One person must be able to lift this cover straight off a floor robot's electrics, past a fixed push handle; 120 a year, indoors. The datum is the middle of the seam with the front shell, level with the lower body's top. That body is 504 mm wide and reaches 307 mm back, with 45 mm corners. At the seam the shell is 446 mm wide at 21.5 mm up, leans in 1.1 degrees and is 393.5 mm high, with 16 mm bevels. Four M4 posts end 18.5 mm up, 238 mm to each side, 40 and 225 mm back. The electrics reach 377.5 mm up and 252 mm back. The handle's cover, 282 mm wide, stands 267 to 326.5 mm back and reaches 373.5 mm up. Above it the handle is at most 248 mm wide and starts 280 mm back. A 1.1 kg screen sits on top, 111 mm back, on a 100 mm square of M4 screws with an 18 mm plug. Two glued hand cups have 86 × 35 mm mouths.

I vacuum form the housing in ABS, with 3 mm walls, over a raised tool. It is light to lift, and the tool is affordable at this volume. Its walls continue the shell's 1.1 degree lean, which also lets it leave the tool, and the edges are rounded so that the sheet doesn't have to follow sharp corners. The sheet must start about 10 mm thick: clamped 50 mm outside the tool, 0.26 m² of it stretches to 0.87 m², and 3 mm sheet would end at 0.9 mm. It is blown into a bubble before the tool rises, so that it thins more evenly.

The handle decides the shape of the back. A closed wall couldn't rise past it, so I rout a notch 287 mm wide, open at the bottom and ending 2.5 mm above the handle's cover. That cover fills it with 2.5 mm to spare on each side. The back is left as two narrow strips, joined at the top.

At the foot the wall steps out into a ledge that matches the lower body. It stiffens the open edge and rests on the four posts, with its screws reached from above.

The two hand holes are in the upper half of the side walls. The top has four 4.5 mm holes for the screen and one of 22.5 mm for its plug.

The model, in CadQuery:

```python
"""Rear housing. The brief's datum lies at (0, -20, 322.5); y runs back and z up."""

import math
import cadquery as cq

SIDES = (-1, 1)
CLEAR = {3: 3.4, 4: 4.5, 5: 5.5, 6: 6.6, 8: 9}  # ISO 273, medium
PANEL_HOLE = 22.5  # for 22 mm panel switches to IEC 60947-5-1
HALF = 252
SEAM_Y, REAR_Y, REAR_R = -20, 287, 45
BODY_Z = 322.5
WALL = 3
DRAFT = 1.1  # the walls lean in so that they leave the forming tool
UPPER, HOUSING_Y, LEDGE_Z, TOP_Z, BEVEL = 223, 259, 344, 716, 17
SCREEN_Y = 91
VESA = 100
POCKET_Y, POCKET_Z, POCKET_SIZE = 107, 587, (86, 35)
REAR_POSTS = [(s * x, y) for s in SIDES for x, y in ((238, 20), (238, 205))]
GUIDE_Z = (584, 686)
GUIDE_Y = (247, 305)
GUIDE_BOLT = 130
GUIDE_EDGE = 10
GUIDE_TOP, COVER_X, COVER_GAP = GUIDE_Z[1] + GUIDE_EDGE, GUIDE_BOLT + 11, 2.5
RACK_Y = 232


def both_sides(corners):
    return [*corners, *[(-x, y) for x, y in reversed(corners)]]


def drill(points, d, z, depth):
    """Tools for holes that run down from height z."""
    return cq.Workplane("XY", origin=(0, 0, z)).pushPoints(points).circle(d / 2).extrude(-depth)


def block(x, y, z):
    """A box between the two ends of each range."""
    return cq.Workplane("XY").box(x[1] - x[0], y[1] - y[0], z[1] - z[0], centered=False).translate((x[0], y[0], z[0]))


def wall_at(size, z):
    """Where a drafted wall of the upper body stands at that height."""
    return size - (z - LEDGE_Z) * math.tan(math.radians(DRAFT))


SCREEN_SCREWS = [(x * VESA / 2, SCREEN_Y + y * VESA / 2) for x in SIDES for y in SIDES]  # VESA 100
TOOL_Z, TOOL_RUN = BODY_Z - 15, 40  # formed pieces run on this far before they are trimmed


def round_ledge(body, inset):
    """Rounds the ledge's outer edge and its root."""

    def on_ledge(e):
        return abs(e.Center().z - LEDGE_Z + inset) < 0.01 and e.Center().y > SEAM_Y

    def outer(e):
        return abs(e.startPoint().x) > UPPER + 10 or e.startPoint().y > HOUSING_Y + 10

    body = body.edges().filter(lambda e: on_ledge(e) and outer(e)).fillet(5 - inset)
    return body.edges().filter(lambda e: on_ledge(e) and not outer(e)).fillet(5 + inset)


def housing_body(inset):
    """The rear housing as a solid, inset from its outer skin."""
    front, cut = SEAM_Y - TOOL_RUN, 20 - 0.59 * inset
    x, y = (wall_at(size, LEDGE_Z - inset) - inset for size in (UPPER, HOUSING_Y))
    upper = (
        cq.Workplane("XY", origin=(0, 0, LEDGE_Z - inset))
        .polyline(both_sides([(x, front), (x, y - cut), (x - cut, y)]))
        .close()
        .extrude(TOP_Z - LEDGE_Z, taper=DRAFT)
        .edges(">Z")
        .filter(lambda e: e.Center().y > SEAM_Y)
        .chamfer(BEVEL - 1 - 0.59 * inset)
        .edges()
        .filter(lambda e: e.Center().y > SEAM_Y and e.Center().z > LEDGE_Z + 1)
        .fillet(7 - inset)
    )
    x, y, r = HALF + 0.3 - inset, REAR_Y + 0.3 - inset, REAR_R - inset
    ledge = (
        cq.Workplane("XY", origin=(0, 0, TOOL_Z))
        .moveTo(x, front)
        .lineTo(x, y - r)
        .tangentArcPoint((x - r, y), relative=False)
        .lineTo(r - x, y)
        .tangentArcPoint((-x, y - r), relative=False)
        .lineTo(-x, front)
        .close()
        .extrude(LEDGE_Z - inset - TOOL_Z, taper=DRAFT)
    )
    body = upper.union(ledge).cut(block((-300, 300), (front - 10, front + 10), (0, 800)))
    return round_ledge(body, inset)


def pocket_plane(side):
    lean = math.radians(DRAFT)
    return cq.Plane(
        origin=(side * wall_at(UPPER, POCKET_Z), POCKET_Y, POCKET_Z),
        xDir=(0, side, 0),
        normal=(side * math.cos(lean), 0, math.sin(lean)),
    )


def handle_notch():
    """Open at the bottom, so that the housing lifts off past the handle, whose cover fills it"""
    x = COVER_X + COVER_GAP
    return block((-x, x), (RACK_Y, GUIDE_Y[1]), (TOOL_Z, GUIDE_TOP + COVER_GAP)).edges("|Y and >Z").fillet(5)


def make_rear_housing():
    housing = (
        housing_body(0)
        .cut(housing_body(WALL))
        .intersect(block((-300, 300), (SEAM_Y + 0.5, 400), (BODY_Z + 0.3, 800)))
    )
    pocket = cq.Sketch().rect(*POCKET_SIZE).vertices().fillet(5)
    for side in SIDES:
        housing = housing.cut(cq.Workplane(pocket_plane(side)).placeSketch(pocket).extrude(6, both=True))
    return (
        housing.cut(drill(REAR_POSTS, CLEAR[4], LEDGE_Z, 5))
        .cut(drill(SCREEN_SCREWS, CLEAR[4], TOP_Z, 5))
        .cut(drill([(0, SCREEN_Y)], PANEL_HOLE, TOP_Z, 5))  # for the screen's plug
        .cut(handle_notch())
    )


result = make_rear_housing()
```
